The guard rail of a raised walkway needs infill in two short stretches, and one part should serve both.

Heights are from the underside of the floor sheet:
- Toe board, to weld to: top at 70.
- Handrail: a channel open below, with its lower edges at 955 and 991 to the inside of its back, 32 wide inside.
- First stretch: a whole bay, 1,040 between post middles; the posts are 15 thick.
- Second stretch: the last 1,200 between an upright already placed and the middle of a post; the uprights before it stand 300 apart.
- No gap may exceed 300.
- A person may push 300 N against the middle of an upright.
- Few pieces to hold in place while welding; no sharp ends in reach.
- 120 a year.

Two uprights would leave gaps of more than 300 in the 1,040 bay, so three are needed. At 300 apart they also continue the row in the second stretch. The gaps between bars are then 284.

Three loose bars would have to be measured and held one by one. Here a single square bar is bent to and fro: up, across under the handrail, down, across behind the toe board and up again. It keeps its own pitch and is set in one go.

The cross runs lie at 965 and 55, inside the rail and behind the toe board, where the welds go too. The upper cut end is hidden in the rail. The lower one is hidden only from outside: on the walkway's side it faces down, about 50 above the floor, where a hand or a shoe can reach it. Left as sawn, its edges would be sharp there, so they are ground off by 0.3 at 45 degrees before the bar is welded in. Both ends are ground, since the bar fits either way up. The bends have a radius of 30 at the bar's middle.

The bar is S235, 16 square. A push of 300 N over the free 885 gives 66 N m, or 97 MPa. A 12 bar would reach 230 MPa, right at yield. It is painted after welding.

CAD program (build123d, mm):

```python
"""Infeed balusters."""

from build123d import *

STANCHION_PITCH = 2100
BALUSTER, BALUSTER_BEND, BALUSTER_ZS, BAY_GAPS = 16, 30, (55, 965), 7
BALUSTER_PITCH = STANCHION_PITCH / BAY_GAPS
EDGE_BREAK = 0.3  # ground at 45 degrees on both cut ends: the lower one is within reach
BALUSTER_STEPS = {"Bay balusters": (1, 1, 1, 1), "Post balusters": (2, 1, 1, 1), "Bridge balusters": (1, 2, 1, 1), "Landing balusters": (1, 1, 1), "Infeed balusters": (1, 1)}


def bent(corners, radius, section):
    with BuildPart() as stock:
        with BuildLine() as path:
            FilletPolyline(*corners, radius=radius)
        with BuildSketch(Plane(corners[0], z_dir=Vector(corners[1]) - Vector(corners[0]))):
            add(section)
        sweep(path=path.wire())
    return stock.part


def baluster_run(kind):
    """One bar gives up to five balusters, with a double step past a stanchion; its cross runs lie inside the handrail and behind the toe board"""
    steps = BALUSTER_STEPS[kind]
    return [(0, (sum(steps[:k]) - sum(steps) / 2) * BALUSTER_PITCH, z) for k in range(len(steps) + 1) for z in sorted(BALUSTER_ZS, reverse=k % 2)]


kind = "Infeed balusters"

with BuildSketch() as section:
    Rectangle(BALUSTER, BALUSTER)

with BuildPart() as balusters:
    add(bent(baluster_run(kind), BALUSTER_BEND, section.sketch))
    cut_ends = balusters.faces().sort_by(SortBy.AREA)[:2]  # the bar's smallest faces
    chamfer([edge for end in cut_ends for edge in end.edges()], EDGE_BREAK)

result = balusters.part
```
